In a motor-driven burette this part and a piston measure out the reagent: 50 ml, right to 0.15 ml after calibration, in 90 mm of stroke. Measured up from its foot, it is pressed into a plastic socket 29.92 mm across and 24.5 mm deep, which has an O-ring at 1.6 to 3.6 mm and an inner bead, 0.3 mm high, at 10.6 to 12 mm; the piston, 13.5 mm long, travels 92 mm from the foot, and a sleeve of 30.6 mm bore surrounds the top under a wall at 110 mm. It holds water, ethanol, dilute acid or alkali at 1 bar, or 5 bar when the motor stalls, users look through it for air bubbles, it is steamed at 121 °C, and 2,000 are needed a year.

The stroke settles the bore: 26.6 mm gives 555.7 mm² x 90 mm = 50.0 ml. Calibration corrects a bore that is evenly off size, but not one that varies along the stroke. The tube is therefore drawn borosilicate, honed and polished inside, which also gives the piston's lip a smooth face. The glass is clear, and bears the reagents and the steam.

Outside it is 30 mm across. A groove 0.3 mm deep, 10 mm above the foot, takes the socket's bead. It is needed because pressure gets under the foot: at 5 bar, 151 mm² x 0.5 = 76 N tries to lift the glass. The wall is 1.4 mm at the groove, so the stress there is 0.5 x 13.3 / 1.4 = about 5 MPa.

At 109.5 mm long it still encloses the whole piston at the top of its travel, 92 + 13.5 = 105.5 mm. The bore flares over the last 1.5 mm to let the piston in, and the foot is tapered outside to pass the O-ring.

CAD program (CadQuery, mm):

```python
"""Cylinder."""

import cadquery as cq

GLASS_D = 30
BORE = 26.6
GLASS_L = 109.5
BEAD_Z = 10
BEAD = 0.3

GLASS_R = GLASS_D / 2
GLASS_OUT = [
    (GLASS_R - 0.35, 0),
    (GLASS_R, 1.2),
    *[
        (r, BEAD_Z + z)
        for r, z in ((GLASS_R, 0), (GLASS_R - BEAD, 0.6), (GLASS_R - BEAD, 2.8), (GLASS_R, 3.4))
    ],
    (GLASS_R, GLASS_L),
]
GLASS_MOUTH = [(BORE / 2, GLASS_L - 1.5), (BORE / 2 + 0.3, GLASS_L)]

# A profile of (radius, height) turned about z.
result = (
    cq.Workplane("XZ")
    .polyline([(BORE / 2, 0), *GLASS_OUT, *GLASS_MOUTH[::-1]])
    .close()
    .revolve(360, (0, 0, 0), (0, 1, 0))
)
```
